- Joins one blade of an IEC 60320 plug to a bare copper rail, inside a moulded outlet.
- Depths are from the outlet's front.
- Blade: 2 thick, 4 wide, entering from the front.
- Rail: 2.5 round, 26 deep, parallel to the blade's width. Contacts are threaded on from its end and soldered.
- Pocket: 5.6 across the blade's thickness and 12 along its width, with the blade's middle about 4 from one end. In two of an outlet's three pockets, one corner of the far end is cut off at 45 degrees, 4 by 4.
- A ledge 16.3 deep, starting 3.5 from the blade's middle toward the pocket's far end, stops forward movement. A rib 28.35 deep stops rearward movement.
- 10 A. Three of these together must hold a plug with 10 to 50 N, so up to 17 N pulls on each.
- The joint must hold even if the solder fails.
- 2,160,000 a year.

Over two million a year calls for a progressive die, so the contact is one folded strip of tinned phosphor bronze, 0.76 mm thick, with inside bends of twice that. A channel 5.4 mm wide forms its middle, and its web stands on the ledge.

Forward, two leaves 4.6 mm wide close to a throat of 1.3 mm, so a 2 mm blade moves each by 0.35 mm. A plain cantilever 9.2 mm long would press with about 25 N, but the channel gives too; I estimate 10 N, to be tested. Six leaves at a friction of 0.3 then hold the plug with 18 N. The tips flare to catch the blade.

Rearward, two tails neck in to 1.7 mm, swell round the 2.5 mm rail and close behind it. The contact can't pull off sideways, so the solder only has to carry current and keep the contact from sliding along the rail. If it fails, the pocket's ends stop the contact within about 3 mm, with about 1 mm of the blade's width still between the leaves. The joint then holds only mechanically: the tails stand 2.6 mm apart at the rail, so nothing presses them to it, and the loose joint can overheat at 10 A.

The part in FreeCAD (millimetres):

```python
"""C13 contact."""

import FreeCAD as App
import Part
from FreeCAD import Vector
from math import copysign, cos, radians, sin

RAIL_Y = 26
EYE = 2.6
SPRING_WIDTH, SPRING_THROAT = 4.6, 1.3  # 10 A, 10 N a leaf
CONTACT_T, CONTACT_R, CHANNEL_W, CHANNEL_Z = 0.76, 1.52, 5.4, (16.3, 20.3)
RELIEF, RELIEF_R = 0.5, 0.45
FLAT, LEAN, FLARE, TIP = 0.8, 9, 35, 0.9
CLIP_LEAN, CLIP_NECK, CLIP_WRAP, CLIP_TIP = 26, 18, 44, 1.3  # the C13 contact's tails close round the rail

BENDS = 2 * CONTACT_R + CONTACT_T  # the radii of two opposite bends together


def slope(lean, gap):
    """The straight between two bends that lead from the channel's flange, at this lean, to a gap."""
    return ((CHANNEL_W - gap) / 2 - CONTACT_T - BENDS * (1 - cos(radians(lean)))) / sin(radians(lean))


def leaf_steps():
    """Straights, and the bend after each (inward is positive), from the channel to a leaf's tip."""
    return [(FLAT, LEAN), (slope(LEAN, SPRING_THROAT), -LEAN - FLARE), (TIP, 0)]


def clip_steps():
    """The same for a tail that necks in before the rail and closes behind it."""
    lean, neck = radians(CLIP_LEAN), radians(CLIP_NECK)
    inward = slope(CLIP_LEAN, EYE - 2 * (BENDS * (1 - cos(neck)) + FLAT * sin(neck)))
    run = BENDS * (sin(lean) + sin(neck)) + inward * cos(lean) + FLAT * cos(neck)
    return [(RAIL_Y - CHANNEL_Z[1] - run, CLIP_LEAN), (inward, -CLIP_LEAN - CLIP_NECK), (FLAT, CLIP_WRAP), (CLIP_TIP, 0)]


x, edge, root = (CHANNEL_W - CONTACT_T) / 2, SPRING_WIDTH / 2, CONTACT_R + CONTACT_T


def strip(z, way, steps):
    """A bent strip that starts 1 mm inside the channel's flange and leaves it at z, up or down."""
    # points on the centreline, with the lean there: each straight's end, then the bend's middle and end
    px, pz, lean = x, z, 0
    stations = [(x, z - way, 0)]
    for straight, bend in steps:
        px, pz = px - straight * sin(lean), pz + way * straight * cos(lean)
        stations.append((px, pz, lean))
        if bend:
            radius = copysign(BENDS / 2, bend)
            for _ in range(2):
                after = lean + radians(bend) / 2
                px += radius * (cos(after) - cos(lean))
                pz += way * radius * (sin(after) - sin(lean))
                lean = after
                stations.append((px, pz, lean))

    outer, inner = (
        [Vector(u - side * cos(a), -edge, v - way * side * sin(a)) for u, v, a in stations]
        for side in (-CONTACT_T / 2, CONTACT_T / 2)
    )
    outline = []
    for start, points in ((inner[0], outer), (outer[-1], inner[::-1])):
        outline += [Part.LineSegment(start, points[0]), Part.LineSegment(points[0], points[1])]
        for i in range(2, len(points), 3):
            outline.append(Part.Arc(points[i - 1], points[i], points[i + 1]))
            outline.append(Part.LineSegment(points[i + 1], points[i + 2]))
    wire = Part.Wire([curve.toShape() for curve in outline])
    return Part.Face(wire).extrude(Vector(0, SPRING_WIDTH, 0))


def block(width, depth, radius):
    """A block as high as the channel, with its two back corners rounded."""
    box = Part.makeBox(width, depth, CHANNEL_Z[1] - CHANNEL_Z[0], Vector(-width / 2, -edge, CHANNEL_Z[0]))
    corners = [
        e for e in box.Edges
        if abs(e.CenterOfMass.y - (depth - edge)) < 0.001 and abs(abs(e.CenterOfMass.x) - width / 2) < 0.001
    ]
    return box.makeFillet(radius, corners)


clip = block(CHANNEL_W, SPRING_WIDTH + RELIEF + root, root).cut(
    block(CHANNEL_W - 2 * CONTACT_T, SPRING_WIDTH + RELIEF + CONTACT_R, CONTACT_R)
)
for z, way, steps in ((CHANNEL_Z[0], -1, leaf_steps()), (CHANNEL_Z[1], 1, clip_steps())):
    leaf = strip(z, way, steps)
    clip = clip.fuse(leaf).fuse(leaf.mirror(Vector(0, 0, 0), Vector(1, 0, 0)))
clip = clip.removeSplitter()

# the corners between the strips and the channel's ends
corners = [
    e for e in clip.Edges
    if abs(e.CenterOfMass.y - edge) < 0.001 and min(abs(e.CenterOfMass.z - z) for z in CHANNEL_Z) < 0.001
]
clip = clip.makeFillet(RELIEF_R, corners)

result = clip
Part.show(result)
```
